Machine operators need the ratings of a compressed-air filter regulator on the unit itself: supply up to 1.0 MPa, setting range 0.15 to 0.9 MPa, 0 to 60 °C. The piece that carries them sits on the painted outside of a round metal skirt, Ø63 mm, which is plain for a height of 19 mm between a rounded upper edge and the open lower end. Hands brush past it whenever the bowl below is turned off for cleaning, the surroundings are wet and dirty, and we fit 100,000 a year at a hand bench.

A flat film is the simplest thing to lay round a cylinder by hand. This one is PET, 0.2 mm thick, which stands water and wiping. Bent to the skirt's radius it stretches by only about 0.2 / 63 = 0.3%, so its adhesive has little spring-back to hold.

The label is 9.5 mm high. Centred on the 19 mm plain band, it leaves 4.75 mm above and below, so no edge runs on to the rounding or hangs over the open end. It covers 60° of the skirt, which is π × 63 / 6 = 33 mm of length. The corners are rounded to 0.8 mm, because a sharp corner is the first place where a passing hand lifts a film. It is die-cut flat and takes its curve when it is applied.

The part in CadQuery (millimetres):

```python
"""Label."""

import cadquery as cq

SKIRT_D = 63
LABEL_H, LABEL_T, LABEL_R = 9.5, 0.2, 0.8
LABEL_ARC = 60

label = (
    cq.Workplane("XZ")
    .moveTo((SKIRT_D + LABEL_T) / 2, 0)
    .rect(LABEL_T, LABEL_H)
    .revolve(LABEL_ARC, (0, 0, 0), (0, 1, 0))
    .rotate((0, 0, 0), (0, 0, 1), -LABEL_ARC / 2)
    .edges("%LINE and (not |Z)")
    .fillet(LABEL_R)
)

result = label
```
